- Carries a robot's turning forearm on its elbow, and holds the roll reducer.
- Datum: the elbow's neck face, on the forearm's axis; distances forward, in mm.
- Neck: Ø150 face, Ø118 bore, eight M6 threads on Ø135, the first at 22.5°.
- Reducer case: Ø110 flange, seated at 6 from behind, twelve M4 screws on Ø102, the first at 15°. Its turning output, Ø77, ends at 19.
- Forearm bearing: outer ring Ø120 × 15, seated at 19 from the front, eight M5 screws on Ø105.
- Shaft seal: Ø120 × 12, in front of the bearing.
- The turning hub, Ø150, begins at 49. A 4 mm zeroing pin comes through it, 68 below the axis.
- 530 N m bending, 98 N m torque.
- IP54; 400 a year.

Everything here is round and on one axis, so the ring is turned from thick-walled 6061-T6 tube. The reducer's and bearing's seats open to opposite ends, so they stay in line only if the first is clocked true before the second is bored.

A 13 mm web sits between the two. The reducer screws to it from behind and the bearing from the front, each into threads through the web. The web's Ø93 bore clears the turning output.

The two screw circles are almost the same size. The bearing's screws are turned by 7.5° so that they fall between the reducer's; at 0° some would meet.

In front, one Ø120 bore 27 mm deep takes both bearing and seal. The ring ends 3 mm short of the hub. Eight long M6 screws pass through its wall to the neck, their heads sunk 8 mm so that the hub turns clear of them. The front face also has the reamed zeroing hole.

CAD program (CadQuery, mm):

```python
"""J4 ring, for the forearm's roll axis. x runs backward along that axis, with the elbow's neck face at x = -219, and z is up."""

import cadquery as cq

LEAD = 0.5  # lead-in chamfer of seats and spigots
PLAY = 0.04  # four times this comes off the diameter of the spigot in the neck

HUB_BEARING_OUTSIDE = 120
J4_UNIT_D, J4_UNIT_OUT = 110, 13

NECK_D, NECK_FACE, NECK_BORE = 150, -219, 118
J4_SEAT = -225
RING_FRONT = -265
HUB_BEARING_AT = J4_SEAT - J4_UNIT_OUT

SPIGOT_END = NECK_FACE + 6
SPIGOT_R = (NECK_BORE - 4 * PLAY) / 2
NECK_R = NECK_D / 2
UNIT_R = J4_UNIT_D / 2
BEARING_R = HUB_BEARING_OUTSIDE / 2

# The turned profile (x, radius)
J4_RING = [
    (SPIGOT_END - LEAD, UNIT_R),
    (SPIGOT_END, UNIT_R + LEAD),
    (SPIGOT_END, SPIGOT_R - LEAD),
    (SPIGOT_END - LEAD, SPIGOT_R),
    (NECK_FACE, SPIGOT_R),
    (NECK_FACE, NECK_R - 2.5),
    (NECK_FACE - 3, NECK_R - 2.5),
    (NECK_FACE - 3, NECK_R - LEAD),
    (NECK_FACE - 3 - LEAD, NECK_R),
    (RING_FRONT + 1, NECK_R),
    (RING_FRONT, NECK_R - 1),
    (RING_FRONT, BEARING_R + 1),
    (RING_FRONT + 1, BEARING_R),
    (HUB_BEARING_AT, BEARING_R),
    (HUB_BEARING_AT, 93 / 2),
    (J4_SEAT, 93 / 2),
    (J4_SEAT, UNIT_R),
]


def front(x):
    """A workplane at x that looks forward, with its own x along y."""
    return cq.Workplane(cq.Plane(origin=(x, 0, 0), xDir=(0, 1, 0), normal=(-1, 0, 0)))


part = cq.Workplane("XY").polyline(J4_RING).close().revolve(360, (0, 0, 0), (1, 0, 0))

# neck: counterbored clearance holes for M6
part = (
    part.copyWorkplane(front(RING_FRONT))
    .polarArray(135 / 2, 22.5, 360, 8)
    .cboreHole(6.6, 11, 8, NECK_FACE - RING_FRONT)
)

# J4 zero pin: the drill goes 1 deeper than the reamer
part = (
    part.copyWorkplane(front(RING_FRONT))
    .pushPoints([(0, 68)])
    .cboreHole(3.8, 4, 8, 9)
)

# bearing: M5, tapped through
part = (
    part.copyWorkplane(front(HUB_BEARING_AT))
    .polarArray(105 / 2, 7.5, 360, 8)
    .hole(5, J4_UNIT_OUT)
)

# reducer: M4, tapped through
part = (
    part.copyWorkplane(cq.Workplane("YZ", origin=(J4_SEAT, 0, 0)))
    .polarArray(102 / 2, 15, 360, 12)
    .hole(4, J4_UNIT_OUT)
)

result = part
```
